Players recognise the front of a ball-shaped indoor drone by this panel, and stick their team's mark on it. It sits in an oval frame in the cage. Depths are distances forward from the ball's axis.

**Requirements**
- Fill an oval opening 34.0 wide and 31.2 mm high, in a frame that lies between depths 58.95 and 60.45 at mid height and leans back by 0.16 mm toward its top and bottom.
- The frame is split level at mid height. Its halves close over the panel from above and below, and that alone must hold it, both inward and outward.
- In a hard crash the split can open by about 2 mm; the panel should stay in.
- Two stops stand behind it, 15.5 to 18.4 mm to each side and up to 10.8 mm down from the split. Their faces lean, from depth 57.57 at the split to 57.69 at the lower end.
- Take a round 25 mm sticker.
- Stay within 65 mm of the axis.
- Withstand a 26 N knock on its face.
- 30,000 a year.

The panel must be caught from both sides by a frame that closes round it. It is a hollow cap, 33.8 × 31 mm with 0.9 mm walls, leaving 0.1 mm of play all round. Its face is crowned by only 0.7 mm, so a 25 mm sticker lies well.

Two flanges behind the frame, top and bottom, keep it from falling out. They lap the frame by 1.1 mm in the middle and widen to 3.2 mm at their ends, which keeps a hold when the split opens by 2 mm. Two ears lap the frame's front by 1.6 mm and keep the panel from dropping inward. In a knock the cap's side walls meet the stops after 0.11 mm, 6 mm below the split; the ears meet the frame after 0.15 mm. At the split itself the stops stand 0.18 mm back, so a knock at mid height or above loads the ears first, and the stops help once the ears have given 0.03 mm. A split opened by 2 mm lets the 1.6 mm high ears through, and then the stops keep the panel from going in.

Polypropylene bends under a blow and returns. The part is injection moulded, with the parting line stepped up to each ear, so no slide is needed.

The part in build123d (millimetres):

```python
"""Front panel. Its face looks along +z and its top along +y; the flanges' front lies on z = 0, which is depth 58.65."""

from math import radians, tan
from build123d import *

DRAFT = 0.6
SLOPE = tan(radians(DRAFT))
WALL = 0.9  # PP
CATCH_PLAY = 0.15
PANEL_A, PANEL_B = 16.9, 15.5  # half axes
PANEL_FRONT, PANEL_RISE = 61.3, 0.7  # from the ball's axis to its rim; its crown
BEZEL_T = 1.5
BEZEL_BACK = 58.95
FLANGE_W, FLANGE_L, FLANGE_FACE = 1.2, 30, 58.65  # behind the frame
FLANGE_SIDE_W = 2.4  # the flanges widen toward the sides, where they keep their hold when a knock parts the seam
EAR_L, EAR_W, EAR_T = 1.7, 1.6, 0.7
ON_Z = (Align.CENTER, Align.CENTER, Align.MIN)
PANEL_DEPTH = PANEL_FRONT - FLANGE_FACE
EAR_BACK = BEZEL_BACK + BEZEL_T + CATCH_PLAY - FLANGE_FACE


def panel_cap(inset):
    """The panel's crowned cap, less that much of its wall."""
    radius = PANEL_A ** 2 / (2 * PANEL_RISE)
    with BuildPart() as cap:
        for z in (-WALL, PANEL_DEPTH + 3):
            with BuildSketch(Plane.XY.offset(z)):
                Ellipse(PANEL_A - inset - z * SLOPE, PANEL_B - inset - z * SLOPE)
        loft()
        with Locations((0, 0, PANEL_DEPTH + PANEL_RISE - radius)):
            Sphere(radius - inset, rotation=(90, 0, 0), align=Align.CENTER, mode=Mode.INTERSECT)
    return cap.part


cap, room = panel_cap(0), panel_cap(WALL)
with BuildPart() as panel:
    add(cap)
    fillet(panel.faces().sort_by(Axis.Z)[-1].edges(), 0.3)
    with BuildSketch():
        Ellipse(PANEL_A + FLANGE_SIDE_W, PANEL_B + FLANGE_W)
        Rectangle(FLANGE_L, 3 * PANEL_B, mode=Mode.INTERSECT)
    extrude(amount=-WALL)
    with Locations((0, 0, EAR_BACK)):
        Box(2 * (PANEL_A + EAR_L), EAR_W, EAR_T, align=ON_Z)
    add(room, mode=Mode.SUBTRACT)

result = panel.part
```
